We need the pinion on a small motor's shaft that drives a planetary stage. With a fixed ring of 44 teeth, the carrier must turn once for 57/13 turns of the motor. Three planets of 15 teeth, module 0.4, 20 degrees, profile shift 0.26, run at 5.8 mm from the axis.

The shaft is 2.98 mm across, with a flat 1.11 mm from its axis over the last 4.4 mm, and the flat's end is a stop. Measured back from the shaft's front end, the planets reach to 3.6 mm, and from 4.2 mm on the pinion stands in an 8 mm bore. It enters the planets endwise and unseen. It runs in grease at 8,000 rpm with 25 mNm, and 0.18 Nm if the output seizes. Yearly need: 2,000.

1 + 44/z = 57/13 gives 13 teeth. Cut plain, so few teeth would be undercut; a profile shift of 0.3 prevents that and, with the planets' 0.26, brings the mesh to 5.8 mm.

At 0.18 Nm each of three teeth takes 180 / 2.69 / 3 = 22 N. The steady work at 8,000 rpm is a matter of wear, so the pinion is hobbed from 16MnCr5 and case hardened. The case is only 0.1 mm deep, because just 0.7 mm of wall lies between tooth root and bore, and its core should stay tough.

The bore is a D of 3.04 mm, with room for bonding and for what hardening moves. The flat carries the torque if the bond lets go. At 4.4 mm long the pinion fills the shaft's flat and reaches past the planets' rear ends. Its tips, 6.2 mm across, have a 0.4 mm chamfer in front that leads them into mesh.

The part in build123d (millimetres):

```python
"""Sun pinion."""

import math
from build123d import *

SLIP = 0.02
BOND = 0.04
MODULE, PRESSURE_ANGLE, BACKLASH = 0.4, 20, 0.03
SUN_TEETH = 13
SUN_SHIFT = 0.3
SUN_W = 4.4
TOOTH_CHAMFER = 0.4  # leads the teeth into mesh
MOTOR_BORE = 3
SHAFT_D, SHAFT_FLAT = MOTOR_BORE - SLIP, 2.6
SUN_BORE, SUN_FLAT = MOTOR_BORE + BOND, SHAFT_FLAT + BOND - MOTOR_BORE / 2  # with room for what hardening moves


def contour(outside, inside):
    """Outside and inside of a turned piece as (diameter, z), front to rear. A third number chamfers that corner."""
    loop = [*outside, *reversed(inside)]
    corners = []
    for k, (d, z, *chamfer_by) in enumerate(loop):
        if not chamfer_by:
            corners.append([(d, z)])
            continue
        ways = [Vector((other[0] - d) / 2, other[1] - z).normalized() * chamfer_by[0] for other in (loop[k - 1], loop[(k + 1) % len(loop)])]
        corners.append([(d + 2 * way.X, z + way.Y) for way in ways])
    return sum(corners[:len(outside)], []), sum(corners[len(outside):], [])[::-1]


def half_section(shape):
    outside, inside = shape
    with BuildSketch(Plane.XZ) as section:
        Polygon(*[(d / 2, z) for d, z in [*reversed(outside), *inside]], align=None)
    return section.sketch


def polar(radius, degrees):
    return radius * math.cos(math.radians(degrees)), radius * math.sin(math.radians(degrees))


def flank(teeth, shift, thinner, low, high):
    """Points (radius, degrees from the tooth's middle) up one involute flank."""
    alpha = math.radians(PRESSURE_ANGLE)
    base = MODULE * teeth / 2 * math.cos(alpha)
    at_base = (math.pi / 2 + 2 * shift * math.tan(alpha) - thinner / MODULE) / teeth + math.tan(alpha) - alpha
    first, last = (math.sqrt(max((r / base) ** 2 - 1, 0)) for r in (low, high))
    rolls = [math.sqrt(first ** 2 + (last ** 2 - first ** 2) * k / 4) for k in range(5)]
    return [(base * math.hypot(1, roll), math.degrees(at_base - roll + math.atan(roll))) for roll in rolls]


def toothed(teeth, shift, thinner, low, high):
    """An involute outline from radius low to high, with a tooth on +x."""
    side = flank(teeth, shift, thinner, low, high)
    pitch = 360 / teeth
    with BuildSketch() as outline:
        with BuildLine():
            for middle in (pitch * k for k in range(teeth)):
                for way in (-1, 1):
                    Spline(*[polar(r, middle + way * a) for r, a in side])
                    if side[0][0] > low + 1e-6:
                        Line(polar(low, middle + way * side[0][1]), polar(side[0][0], middle + way * side[0][1]))
                CenterArc((0, 0), high, middle - side[-1][1], 2 * side[-1][1])
                CenterArc((0, 0), low, middle + side[0][1], pitch - 2 * side[0][1])
        make_face()
    return outline.sketch


def tip_d(teeth, shift):
    return round(MODULE * (teeth + 2 + 2 * shift), 1)


def pinion_outline(teeth, shift):
    """The teeth, run on a little past the blank's rim."""
    return toothed(teeth, shift, BACKLASH, MODULE * (teeth / 2 - 1.25 + shift), tip_d(teeth, shift) / 2 + SLIP)


SUN_D = tip_d(SUN_TEETH, SUN_SHIFT)
SUN = contour([(SUN_D, 0, TOOTH_CHAMFER), (SUN_D, -SUN_W)], [(0, 0), (0, -SUN_W)])

with BuildPart() as sun:
    revolve(half_section(SUN), Axis.Z)
    extrude(pinion_outline(SUN_TEETH, SUN_SHIFT), amount=SUN_W, dir=(0, 0, -1), mode=Mode.INTERSECT)
    with BuildSketch():  # D bore for the shaft's flat
        Circle(SUN_BORE / 2)
        with Locations((SUN_FLAT, 0)):
            Rectangle(SHAFT_D, SHAFT_D, align=(Align.MIN, Align.CENTER), mode=Mode.SUBTRACT)
    extrude(amount=-SUN_W, mode=Mode.SUBTRACT)

result = sun.part
```
